- Top of a boat's sensor tower. It closes the walls and carries a sensor head of about 3.5 kg with a short mast.
- Datum: outer face of the back wall, on the centreline; distances forward.
- The walls below are 2 mm sheet. Their inner faces are 118 mm to each side from the back to 165 mm forward, then narrow to 65 mm at 343 mm, where a flat front closes them.
- The head stands on a 15 mm plastic plate. Four M5 screws come up from inside the tower, at 40 and 175 mm forward and 80 mm to each side.
- Six leads of up to 6 mm come down round a point 125 mm forward. A lamp's lead comes down 283 mm forward.
- Wind, spray, salt. Four a year.

The roof is a flat plate of 5052 on the walls' own outline, laser-cut and painted after welding. On the sides and front it stands 1 mm past the walls' outer faces, a small ledge for the weld. At the back it ends flush.

It is 3 mm thick, against 2 mm for the walls, because the mast's sway reaches it at four screws. The plastic plate above spreads that load, and each screw stands within 40 mm of a welded side wall, so the sheet has little span to bend over.

The screw holes are 5.5 mm. A 90 mm hole leaves the six leads room to turn downwards, and a 32 mm hole passes the lamp's lead. Both lie under the plastic plate and the head, which keep falling rain off, but spray creeps in between two flat plates. The plastic plate is therefore bedded on the roof in elastic sealant, in a closed line outside both holes and all four screws. The leads pass through the plastic plate too, so the head and the lamp are bedded on it in the same sealant, each in a closed line round its leads.

CAD program (FreeCAD, mm):

```python
"""Tower roof. x runs aft, with the brief's datum, the back wall's outer face, at x = 2865; y runs to starboard, and the solid's z up from the roof's underside. The heights below are the boat's, in which that underside is at TOWER_TOP."""

import FreeCAD as App
import Part
from FreeCAD import Vector

SIDES = (-1, 1)  # port, starboard
CLEARANCE = {3: 3.4, 4: 4.5, 5: 5.5, 6: 6.6, 8: 9, 10: 11}  # ISO 273
TOWER_Z = 1510
BACK_X = 2865
TOWER_T = 2
TOWER_ROOF_T = 3
HOOD_Z = 1910
TOWER_TOP = 2562
TOWER_HALF, TOWER_CREASE = (173, 118), (2480, 2700)  # at the foot and at the top
HOOD_FRONT = (2337, 2522)
HOOD_TAPER = 0.3
CAP_SCREWS, CAP_WAY = [(x, s * 80) for x in (2690, 2825) for s in SIDES], (2740, 90)
LAMP_X = 2582
LAMP_WAY = 32


def holes(points, d):
    return [Part.makeCylinder(d / 2, TOWER_ROOF_T, Vector(x, y, 0)) for x, y in points]


def symmetric(half):
    """An outline from the points of its starboard half."""
    return [*half, *((x, -y) for x, y in reversed(half))]


def rounded(points, radius, height):
    """A plate with this outline, its corners rounded."""
    outline = Part.makePolygon([Vector(x, y, 0) for x, y in [*points, points[0]]])
    plate = Part.Face(outline).extrude(Vector(0, 0, height))
    corners = [e for e in plate.Edges if e.BoundBox.ZLength > height / 2]
    return plate.makeFillet(radius, corners)


def between(ends, z, low=TOWER_Z, high=TOWER_TOP):
    return ends[0] + (ends[1] - ends[0]) * (z - low) / (high - low)


def crease(z):
    return between(TOWER_CREASE, z), between(TOWER_HALF, z)


def hood_corner(z):
    x = between(HOOD_FRONT, z, low=HOOD_Z)
    return x, crease(z)[1] - HOOD_TAPER * (crease(z)[0] - x)


def tower_plan(corner, z, by, back):
    (x, y), (cx, cy) = corner(z), crease(z)
    return symmetric([(x - by, y + by * 0.7), (cx - by * 0.2, cy + by), (back, cy + by)])


roof = rounded(tower_plan(hood_corner, TOWER_TOP, TOWER_T + 1, BACK_X), TOWER_T + 1, TOWER_ROOF_T)
roof = roof.cut(
    holes(CAP_SCREWS, CLEARANCE[5])
    + holes([(CAP_WAY[0], 0)], CAP_WAY[1])
    + holes([(LAMP_X, 0)], LAMP_WAY)
)

result = roof
Part.show(result)
```
